To grip a phone, a knob draws a moving jaw toward a fixed one. You design the screw between them. It must hold when let go, push the jaw open as well as pull it shut, and not come out of its nut.

z runs inward from the moving jaw's outer face. The jaw is 11 mm thick there, with a 5.5 mm hole. The nut is M5 x 0.8, brass, 8 mm long, in the fixed half. It lies at z 15 to 23 with the clamp shut, and at z 45 to 53 fully open. The fixed half's end face, at z 12 when shut, is the closing stop. Beyond the nut there is a slot 8 mm wide, open to z 57 when shut and reachable from one side. The knob is plastic, with a 4.92 mm bore 5 mm deep, outside the jaw.

Finger force makes about 100 N of grip. 300 a year.

An M5 thread with 0.8 mm pitch climbs at only 3.3 degrees, well under the friction angle of steel on brass, so it holds by itself. The screw is turned in 303 stainless, which hands won't rust.

A collar, 8 mm across and 1 thick, pulls the jaw shut. To push it open, an E-clip sits in a 4 mm groove just inside the jaw, with 0.3 mm of play. The same clip meets the fixed half when the clamp is shut. The groove is the weakest loaded section: 100 / 12.6 = 8 MPa.

A second clip near the tip, in a 3.2 mm groove, meets the nut at full opening, so the screw can't leave it. At 7 mm across, it runs free in the 8 mm slot.

The thread starts at z 14, 1 mm before the nut's closest position. The shank is 11 diameters long, so the tip gets a centre hole to steady it in the lathe. The knob's end is knurled over 4.5 mm and pressed in.

The model, in build123d:

```python
"""Lead screw. Origin under the collar, on the jaw's outer face."""

import math
from build123d import *

LEAD_IN = 0.4
RUBBER_T = 1.5
JAW_T = 8
PHONE_W = 75
PAD_SQUEEZE = 0.3
JAW_Y = PHONE_W / 2 + RUBBER_T - PAD_SQUEEZE
JAW_TRAVEL = 15  # each way: phones of 60 to 90
JAW_HEEL = 3  # the jaw is this much thicker at the screw
LEAD_D = 5
LEAD_CLIP, STOP_CLIP = (4, 9, 0.7), (3.2, 7, 0.6)  # DIN 6799
LEAD_NUT_L = 8
LEAD_NUT_SUNK = 3
LEAD_COLLAR_D, LEAD_COLLAR_T, LEAD_KNURL_L = 8, 1, 4.5
LEAD_TIP, CENTRE_D = 2.2, 2
CLIP_PLAY, LEAD_PLAY = 0.1, 0.3
LEAD_CLIP_AT = JAW_T + JAW_HEEL + LEAD_PLAY  # from the jaw's outer face
BAR_END = LEAD_CLIP_AT + LEAD_CLIP[2] + JAW_TRAVEL - JAW_Y - JAW_T
STOP_CLIP_AT = BAR_END + LEAD_NUT_SUNK + LEAD_NUT_L + JAW_TRAVEL + JAW_Y + JAW_T
LEAD_L = STOP_CLIP_AT + STOP_CLIP[2] + LEAD_TIP

r, end = LEAD_D / 2, -LEAD_COLLAR_T - LEAD_KNURL_L
with BuildPart() as screw:
    with BuildSketch(Plane.XZ):
        Polygon((0, end), (r - LEAD_IN, end), (r, end + LEAD_IN), (r, -LEAD_COLLAR_T), (LEAD_COLLAR_D / 2, -LEAD_COLLAR_T), (LEAD_COLLAR_D / 2, 0), (r, 0),
                (r, LEAD_L - LEAD_IN), (r - LEAD_IN, LEAD_L), (CENTRE_D / 2, LEAD_L), (0, LEAD_L - CENTRE_D * math.sin(math.radians(60))), align=None)
        for z, (groove, _, thickness) in ((LEAD_CLIP_AT, LEAD_CLIP), (STOP_CLIP_AT, STOP_CLIP)):
            with Locations((groove / 2, z - CLIP_PLAY)):
                Rectangle(r, thickness + CLIP_PLAY, align=(Align.MIN, Align.MIN), mode=Mode.SUBTRACT)
    revolve(axis=Axis.Z)

result = screw.part
```
